- Padding of a weight bench seat.
- It is glued to a flat board, 350 × 280 mm with 28 mm corners. The flanges of four tee nuts, 22 mm across, stand 1.5 mm above the board.
- A 1 mm cover is stretched over it and sewn to a side strip near the top edge.
- Finished top: at most 50 mm above the board.
- The backrest's lower end swings close past one short end of the seat. Nothing may overhang the board there, and the user should feel no ridge at that end.
- Load: up to 3,000 N over the whole seat.
- Edges must not show through or wear the cover.
- 20,000 a year.

Over 350 × 280 mm, 3,000 N is about 31 kPa. Ordinary upholstery foam takes only some 3 to 8 kPa at 40% compression and would be crushed nearly flat, so it takes firmness as well as thickness to keep the user off the board. The foam must be a firm grade that takes at least 31 kPa at 40%. The full load then leaves some 28 mm of the full thickness. The cushion is 46 mm thick. With the cover it stands 47 mm above the board, within the 50 mm allowed.

Its outline matches the board's, so nothing overhangs toward the backrest. At that end the top falls away in an arc of about 250 mm radius over the last 73 mm, and is some 11 mm lower at the edge, which removes the ridge. The top rim is rounded to 9 mm all round for the cover's sake.

Cut from sheet, the arc and the rim would need extra shaping on every piece. Moulded, they come out of the tool. The flat underside is the parting face, and no surface undercuts it. It is glued down over the tee nuts' flanges, and the foam gives by their 1.5 mm.

The model, in CadQuery:

```python
"""Seat cushion. x runs from the finished pad's backrest end; z = 0 is that pad's underside, 13 mm below the board's top."""

import cadquery as cq
from math import cos, pi, sin

PAD_H = 60
CORNER = 30
EDGE_R = 10
SKIN = 1
BOARD = 12
BOARD_Z = SKIN
length, near, fall, fall_r = 354, 284, 75, 250

inset = SKIN
floor = BOARD_Z + BOARD
side = inset + SKIN

# What lies under the pad's top, which falls in an arc toward the backrest.
r = fall_r - inset
axis_z = PAD_H - fall_r
pad_top = (
    cq.Workplane("XZ")
    .moveTo(fall - r, axis_z)
    .threePointArc((fall - r * cos(pi / 4), axis_z + r * sin(pi / 4)), (fall, axis_z + r))
    .lineTo(length, axis_z + r)
    .lineTo(length, axis_z)
    .close()
    .extrude(near, both=True)
)

shape = (
    cq.Workplane("XY", origin=(length / 2, 0, floor))
    .rect(length - 2 * side, near - 2 * side)
    .extrude(PAD_H)
    .edges("|Z")
    .fillet(CORNER - side)
    .intersect(pad_top)
)

# The rim of the top, without the line where the arc meets the flat
result = (
    shape.edges()
    .filter(lambda e: e.BoundingBox().zmin > floor + SKIN and abs(e.Center().x - fall) > 0.01)
    .fillet(EDGE_R - inset)
)
```
